A small survey aeroplane has an opening in the left side of its foam pod, through which the electronics are serviced and the battery is unplugged. Design the cover. 4,000 are needed a year.

Datum: the opening's front lower corner on its flat seat, Y aft, Z up, X outward.
- The opening is 150 × 70 mm at the seat, with corners of about 5 mm. Its walls spread outward by 2°.
- The outside must continue the pod's curved flank, which lies up to about 17 mm above the seat.
- Two disc magnets, 6 × 3 mm, are sunk flush in the seat at Y 6, Z 32 and Y 144, Z 41. They are there to hold the cover.
- Behind the opening the pod has a finger notch, 22 mm across, centred at Y 157, Z 19.
- It opens by hand, without tools, many times a season.
- Air suction in flight is about 3 N. The cover must add very little mass.

The cover has to match a curved flank and weigh almost nothing, so I mould it in the same bead foam as the pod, drawn outward from its flat seat. At the seat it is 0.2 mm smaller than the opening on every side. Its edges lean inward by 2° while the opening spreads, so the gap grows towards the outside and the cover cannot jam.

Two seats in the back, 3 mm deep, take magnets that face those in the pod. They leave nothing to unscrew or lose. Their pull against the 3 N of suction is to be tested.

A flush cover gives the hand no hold. I therefore undercut the rear edge beside the pod's notch, 18 mm high and 5.5 mm deep, reaching 7 mm in from the opening's edge. A fingertip goes under it and lifts that end first, which parts the magnets one at a time.

The part in build123d (millimetres):

```python
"""Side hatch, placed as on the aeroplane: the brief's datum lies at X 43, Y 256, Z 54."""

import math
from functools import cache
from build123d import *

DRAFT = 2
LEAN = math.tan(math.radians(DRAFT))
LEVELS = (0.25, 0.5, 0.72, 0.91)
POD_LINES = [
    (4, 4, 70, 75, 81, 2, 2, 2, 2, 1),
    (7, 7, 50, 75, 100, 10, 10, 9, 7, 4),
    (15, 15, 35, 73, 116, 20, 20, 18, 14, 9),
    (31, 31, 26, 72, 131, 29, 29, 26, 20, 12),
    (56, 56, 19, 70, 147, 38, 38, 34, 27, 16),
    (100, 100, 11, 68, 168, 49, 49, 44, 35, 21),
    (170, 170, 1, 64, 190, 58, 58, 52, 42, 25),
    (240, 240, 0, 60, 207, 61, 61, 55, 45, 28),
    (285, 285, 0, 58, 213, 61, 61, 54, 45, 37),
    (330, 330, 0, 56, 228, 61, 60, 49, 40, 43),
    (400, 400, 0, 52, 230, 57, 54, 43, 36, 45),
    (465, 475, 5, 48, 230, 46, 41, 33, 33, 46),
    (505, 524, 8, 46, 230, 39, 32, 24, 29, 50),
    (535, 544, 9, 44, 228, 35, 25, 16, 21, 28),
    (560, 557, 10, 43, 205, 32, 18, 9, 10, 13),
    (582, 562, 11, 42, 162, 30, 20, 7, 5, 4),
    (604, 568, 12, 41, 118, 29, 25, 15, 7, 4),
    (628, 582, 12, 41, 84, 28, 28, 24, 16, 8),
    (660, 625, 13, 40, 70, 27, 27, 25, 20, 13),
    (730, 730, 15, 40, 67, 24, 24, 22, 19, 12),
    (900, 900, 18, 41, 63, 20, 20, 18, 15, 10),
    (1060, 1060, 21, 43, 66, 17, 17, 16, 13, 9),
    (1135, 1135, 24, 46, 73, 14, 14, 13, 11, 8),
    (1166, 1166, 31, 52, 73, 10, 10, 9, 8, 6),
    (1175, 1175, 41, 56, 70, 6, 6, 5, 5, 4),
    (1180, 1180, 51, 57, 65, 3, 3, 3, 3, 2),
]
MAGNET_D, MAGNET_THICK = 6, 3
HATCH_Y = (256, 406)
HATCH_Z = (54, 124)
HATCH_X = 43
HATCH_REACH = 22
FINGER_AT = (HATCH_Y[1] + 7, 73)
FINGER_LIP = 7
FINGER_GAP = 5.5
HATCH_MAGNETS = [(HATCH_Y[0] + 6, 86), (HATCH_Y[1] - 6, 95)]
UP = (Align.CENTER, Align.CENTER, Align.MIN)


def rect(u0, u1, v0, v1, more=0):
    return [(u0 - more, v0 - more), (u1 + more, v0 - more), (u1 + more, v1 + more), (u0 - more, v1 + more)]


def pocket(plane, outline, depth, radius=0, draft=DRAFT):
    """An outline raised from a plane, narrowing by its draft."""
    with BuildPart() as tool:
        with BuildSketch() as sketch:
            Polygon(*outline, align=None)
            if radius:
                fillet(sketch.vertices(), radius)
        extrude(amount=depth, taper=draft)
    return plane.location * tool.part


def stud(plane, at, d, depth, draft=DRAFT):
    with BuildPart() as tool:
        with Locations(plane.location * Pos(*at)):
            Cone(d / 2, d / 2 - depth * math.tan(math.radians(draft)), depth, align=UP)
    return tool.part


def fair(rows, steps=3):
    """Stations on the cubic spline that a table of lines steers, from its first row to its last."""
    past = lambda a, b: [2 * u - v for u, v in zip(a, b)]
    rows = [past(rows[0], rows[1]), *rows, past(rows[-1], rows[-2])]
    spots = [(k, i / steps) for k in range(len(rows) - 3) for i in range(steps)] + [(len(rows) - 4, 1)]
    blend = lambda t, a, b, c, d: (a * (1 - t) ** 3 + b * (3 * t**3 - 6 * t * t + 4) + c * (-3 * t**3 + 3 * t * t + 3 * t + 1) + d * t**3) / 6
    return [[blend(t, *column) for column in zip(*rows[k : k + 4])] for k, t in spots]


def batten(points):
    """The cubic spline that a row of points steers."""
    spans = len(points) - 3
    return Edge.make_bspline(points, [0, 0, 0, *range(spans + 1), spans, spans, spans], 3)


def lines(*points):
    return [Edge.make_line(a, b) for a, b in zip(points, points[1:])]


def hull(table, past):
    """The left half of a body of lines, which runs a little past the centre plane."""
    frames = []
    for y0, y1, keel, belly, top, half, *upper in fair(table):
        low, crown = belly - keel, upper[-1] / 2
        offsets = [(-past, keel), (half / 2, keel + half / 2 * LEAN), (0.92 * half, keel + 0.3 * low), (half, belly - 0.1 * low)]
        offsets += [(breadth, belly + level * (top - belly)) for breadth, level in zip(upper, LEVELS)]
        offsets += [(crown, top - crown * LEAN), (-past, top)]
        points = [(x, y0 + (y1 - y0) * (z - keel) / (top - keel), z) for x, z in offsets]
        frames.append(Wire([batten(points), *lines(points[-1], points[0])]))
    return Solid.make_loft(frames)


@cache
def pod():
    with BuildPart() as half:
        add(hull(POD_LINES, 1))
        split(bisect_by=Plane.YZ)
    return half.part


def hatch_skin():
    with BuildPart() as skin:
        add(pod())
        add(pocket(Plane.YZ.offset(HATCH_X), rect(*HATCH_Y, *HATCH_Z, -0.2), HATCH_REACH, 5.8), mode=Mode.INTERSECT)
    return skin.part


def hatch_hollows():
    """The magnets' seats, and room for a fingertip under the rear edge."""
    seat, z = Plane.YZ.offset(HATCH_X - 1), FINGER_AT[1]
    undercut = pocket(seat, rect(HATCH_Y[1] - FINGER_LIP, HATCH_Y[1] + 4, z - 9, z + 9), FINGER_GAP + 1, 3)
    return [undercut, *(stud(seat, at, MAGNET_D + 0.4, MAGNET_THICK + 1) for at in HATCH_MAGNETS)]


with BuildPart() as hatch:
    add(hatch_skin())
    add(hatch_hollows(), mode=Mode.SUBTRACT)

result = hatch.part
```
